- Holds up the plastic body shell and top cover of a low warehouse robot, and ties both to the base plate.
- It stands on the top face of an 8 mm steel base plate (the datum). The underside of the shell's top flange is 234 above it.
- Shell and top cover lie on each other there, 3 mm each. Both must be released from above, many times in the robot's life.
- The base plate's underside must stay flush, since it runs 25 mm above the floor.
- At the tightest of the eight places, the edge of an equipment tray passes 8 mm from the post's axis.
- Load: a person leaning on the cover, 250 N downwards.
- Dry indoor air with metal dust.
- 2,400 a year.

The tray edge 8 mm from the axis limits the thickness. A round bar of 12 leaves 2 mm there, and still has 3.5 mm of wall round an M5 thread. Strength decides nothing: 250 N on the 93 mm² round the thread is under 3 MPa.

The post is 234 long, so the shell lies on its end face without strain. Both ends are tapped M5, 14 deep. From below, a countersunk screw stays flush with the plate; from above, one screw holds shell and top cover together. Steel threads stand repeated removal.

With 2,400 a year and only turned features, free-cutting bar on a lathe suits: face, drill, tap, and chamfer both ends by 0.5. Zinc plating protects it indoors.

CAD program (OpenSCAD, mm):

```openscad
// Cover post.

$fn = 96;

PITCH = 0.8;    // ISO 261 coarse, M5
LEAD_IN = 0.5;  // chamfer of seats and shaft ends
SHELL_TOP = 270;
WALL = 3;
POST_D = 12;
FLOOR_GAP = 25;
BASE_T = 8;
BASE_TOP = FLOOR_GAP + BASE_T;
POST_L = SHELL_TOP - WALL - BASE_TOP;

size = 5;
depth = 14;
eps = 0.01;

// Shaft along z with both ends chamfered
module shaft(d, length, c) {
    rotate_extrude()
        polygon([
            [0, 0], [d / 2 - c, 0], [d / 2, c],
            [d / 2, length - c], [d / 2 - c, length], [0, length]
        ]);
}

module bore(d, z0, z1) {
    translate([0, 0, z0])
        cylinder(d = d, h = z1 - z0);
}

// Tapped hole down from z = 0, drilled three pitches deeper
module blind_thread(size, depth) {
    bore(size, -depth, eps);
    bore(size - PITCH, -depth - 3 * PITCH, eps);
}

difference() {
    shaft(POST_D, POST_L, LEAD_IN);

    rotate([180, 0, 0])
        blind_thread(size, depth);
    translate([0, 0, POST_L])
        blind_thread(size, depth);
}
```
